One side of a robot's tilting head needs a trunnion that carries the head and drives it. Distances run outward along the tilt axis from the head's middle plane. The aluminium head has a 100 mm bore, a side face at 29 mm and eight M6 threads at 56.5 mm radius, which stand at 30, 80, 115, 150, 210, 245, 280 and 330° from the direction of the tool flange. A lip seal of 130 mm runs on the trunnion from 31 to 36 mm. A crown gear of 64 mm bore, with twelve M6 screws at 41 mm radius, seats with its shim at 73.5 mm; the end of its pinion comes to 50 mm from the axis. A tapered bearing of 25 mm bore sits at 85 to 100 mm. Inside, a ball bearing of 32 mm outside diameter at 48 to 57 mm supports another shaft on the same axis. The tool flange's bevel gear, 87 mm in diameter, turns in the head's bore about an axis square to this one: it reaches 43.4 mm from the middle plane, and its rim lies 26 to 30 mm from the tilt axis. Torque peaks at 438 N m. We make 1,000 arms a year, with one each.

The diameters step from 130 mm down to 25 mm, so turning from bar would waste most of the metal. I have it drop forged in 42CrMo4 and turned in two chuckings.

The 130 mm flange is 8.5 mm thick, and its rim is the seal's track. A 3 mm spigot centres it in the head. Eight countersunk M6 screws at about 9 kN each hold 8 × 9,000 × 0.15 × 0.0565 = 610 N m by friction, against 438 N m.

The body behind it is 96 mm in diameter. That leaves 2 mm to the pinion's end and still gives the crown gear's screws full thread. The gear centres on a spigot 8 mm long.

The inner side is hollowed to a cone that narrows from 94 mm to 63 mm at the ball bearing's pocket. The tool flange's bevel gear turns in this hollow with about 1.2 mm to spare at the mouth and 1.5 mm along the cone, so it can't be left out or made shallower; it also saves weight. The 25 mm journal and the seal's track are ground in one holding, so the seal doesn't see the journal's runout.

The part in CadQuery (millimetres):

```python
"""Tilt hub."""

import math
import cadquery as cq

POSE = (35, -10.5, 20.5, 0, 80, 35)
PLAY = 0.04
RING_GRIP = 0.01  # M7 round a bearing's outer ring in steel, k5 in its inner ring
FIT = 0.01
SHIM = 0.5  # as drawn; the fitter picks 0.1 to 1 to set backlash or preload
LEAD_IN = 0.5
PITCH = {3: 0.5, 4: 0.7, 5: 0.8, 6: 1, 8: 1.25, 10: 1.5, 12: 1.75, 16: 2}
CLEARANCE = {3: 3.4, 4: 4.5, 5: 5.5, 6: 6.6, 8: 9, 10: 11, 12: 13.5, 16: 17.5}
WRIST_NEAR = -100
SPUR_MODULE, SUN_TEETH, SIDE_TEETH = 1.25, 30, 58
AXLE_BEARING_Y = 48
CROWN_WEB = 19
CROWN_BORE = 64
CROWN_SCREW_R = 41
TILT_HALF = 29
TILT_BORE = 100
HUB_D, HUB_T, HUB_BODY, HUB_SCREW_R, HUB_ANGLES = 130, 8.5, 96, 56.5, (30, 80, 115, 150, 210, 245, 280, 330)
AXLE_BEARING = (15, 32, 9)
TAPER_BEARING = (25, 47, 15)


def polar(r, angle, centre=(0, 0)):
    return centre[0] + r * math.cos(math.radians(angle)), centre[1] + r * math.sin(math.radians(angle))


def ring(r, angles, centre=(0, 0)):
    return [polar(r, a, centre) for a in angles]


def chamfered(profile):
    """Corners (radius, z) of a turned profile that is given as (diameter, z) or (diameter, z, chamfer)."""
    points, corners = [cq.Vector(c[0] / 2, c[1]) for c in profile], []
    for k, (p, c) in enumerate(zip(points, profile)):
        near = [p + (q - p).normalized() * c[2] for q in (points[k - 1], points[(k + 1) % len(points)])] if len(c) > 2 else [p]
        corners += [(q.x, q.y) for q in near]
    return corners


def tapped(d, depth):
    """The tool for a tapped hole: its mouth lies at the origin and it goes down."""
    r, core = d / 2, (d - PITCH[d]) / 2
    floor = -depth - 3 * PITCH[d]
    return (
        cq.Workplane("XZ")
        .polyline([(0, 0), (r, 0), (r, -depth), (core, -depth), (core, floor), (0, floor - 0.364 * core)])
        .close()
        .revolve(360, (0, 0), (0, 1))
        .val()
    )


def apart(module, *teeth):
    return module * sum(teeth) / 2


SIDE_Y = apart(SPUR_MODULE, SUN_TEETH, SIDE_TEETH)
HUB_SCREWS = ring(HUB_SCREW_R, HUB_ANGLES)


def crown_screws(turn=0):
    return ring(CROWN_SCREW_R, [turn + a for a in range(0, 360, 30)])


CROWN_SEAT = SIDE_Y + CROWN_WEB - SHIM
NEAR_BEARING = -WRIST_NEAR - TAPER_BEARING[2]
AXLE_END = AXLE_BEARING_Y + AXLE_BEARING[2]
HUB_FACE = TILT_HALF + HUB_T
HUB_FLANGE = [
    (63, AXLE_BEARING_Y),
    (94, TILT_HALF - 1),
    (94, TILT_HALF - 3, LEAD_IN),
    (TILT_BORE - PLAY, TILT_HALF - 3, LEAD_IN),
    (TILT_BORE - PLAY, TILT_HALF),
    (HUB_D, TILT_HALF, 1),
    (HUB_D, HUB_FACE, LEAD_IN),
    (HUB_BODY, HUB_FACE),
]
TILT_HUB = [
    (0, AXLE_END + 2),
    (26, AXLE_END + 2),
    (26, AXLE_END),
    (AXLE_BEARING[1] - RING_GRIP, AXLE_END),
    (AXLE_BEARING[1] - RING_GRIP, AXLE_BEARING_Y, LEAD_IN),
    *HUB_FLANGE,
    (HUB_BODY, CROWN_SEAT, LEAD_IN),
    (CROWN_BORE - PLAY, CROWN_SEAT),
    (CROWN_BORE - PLAY, CROWN_SEAT + 8, LEAD_IN),
    (32, CROWN_SEAT + 8),
    (32, NEAR_BEARING, LEAD_IN),
    (25 + FIT, NEAR_BEARING),
    (25 + FIT, -WRIST_NEAR, LEAD_IN),
    (0, -WRIST_NEAR),
]

hub = (
    cq.Workplane("XZ")
    .polyline(chamfered(TILT_HUB))
    .close()
    .revolve(360, (0, 0), (0, 1))
    .copyWorkplane(cq.Workplane("XY", origin=(0, 0, HUB_FACE)))
    .pushPoints(HUB_SCREWS)
    .cskHole(CLEARANCE[6], 2.24 * 6, 90)
)

tap = tapped(6, 14)
crown_holes = (
    cq.Workplane("XY", origin=(0, 0, CROWN_SEAT))
    .pushPoints(crown_screws(POSE[4]))
    .eachpoint(lambda loc: tap.moved(loc), True)
)

result = hub.cut(crown_holes)
```
